- Locates the battery of a mobile robot on its steel chassis plate.
- Battery: 320 wide, 84 deep, 62 high, 3.7 kg, centred at y 116 behind the legs; it must lie flat.
- A strap over the battery has feet at x ±177, y 120. M4 threads in the plate lie under them, and the same screws should hold this part.
- The battery is changed from behind: it can be lifted about 10 mm, then slides out to the back.
- Neighbours: upright ribs from x ±187 outward, and a cable bushing that reaches y 67.5.
- Hard braking, 3.4 m/s², pushes the battery forward with 13 N.
- Quantity: one a robot, 100 a year.

The strap holds the battery down, so the tray only has to stop it sliding forward or back. A shallow U of 2.5 mm aluminium does that with two bends: laser-cut, bent and anodised.

The inside is 89 mm wide for an 84 mm battery. The extra 2.5 mm on each side is the bend radius, without which the case would ride up on the corners and not lie flat.

The lips are 12 mm high overall, so they stand 9.5 mm above the floor of the tray. That stops 13 N easily, and a 10 mm lift still clears them, so once the strap is off, the battery comes out backward over the lip.

The tray is 370 mm long. It reaches under the strap's feet and ends 2 mm short of the ribs. Its two 4.5 mm holes share the strap's screws. The ends stay open, since the strap's legs close them.

The model, in CadQuery:

```python
"""Battery tray. Its length lies along y, which runs across the robot (the brief's x); x points to the robot's rear.
The origin is under the middle of the battery, on the chassis plate."""

import cadquery as cq

BRACKET = 2.5
BRACKET_R = 2.5
BATTERY, BATTERY_Y = (320, 84, 62), 116  # 42 cells of size 21700, seven in series
CLEAR = {2: 2.4, 2.2: 2.6, 2.5: 2.9, 2.9: 3.4, 3: 3.4, 3.5: 3.9, 4: 4.5, 5: 5.5, 6: 6.6, 8: 9}  # clearance holes
BOTH = (1, -1)

STRAP_X = BATTERY[0] / 2 + 17
STRAP_Y = BATTERY_Y + 4
BATTERY_LIP = 12

inside = BATTERY[1] + 2 * BRACKET_R
length = 2 * (STRAP_X + 8)

channel = (
    cq.Workplane("XY")
    .box(inside + 2 * BRACKET, length, BATTERY_LIP, centered=(True, True, False))
    .faces("<Z")
    .edges("|Y")
    .fillet(BRACKET_R + BRACKET)
)
hollow = (
    cq.Workplane("XY", origin=(0, 0, BRACKET))
    .box(inside, length, BATTERY_LIP - BRACKET, centered=(True, True, False))
    .faces("<Z")
    .edges("|Y")
    .fillet(BRACKET_R)
)
holes = (
    cq.Workplane("XY")
    .pushPoints([(STRAP_Y - BATTERY_Y, side * STRAP_X) for side in BOTH])
    .circle(CLEAR[4] / 2)
    .extrude(BRACKET)
)

result = channel.cut(hollow).cut(holes)
```
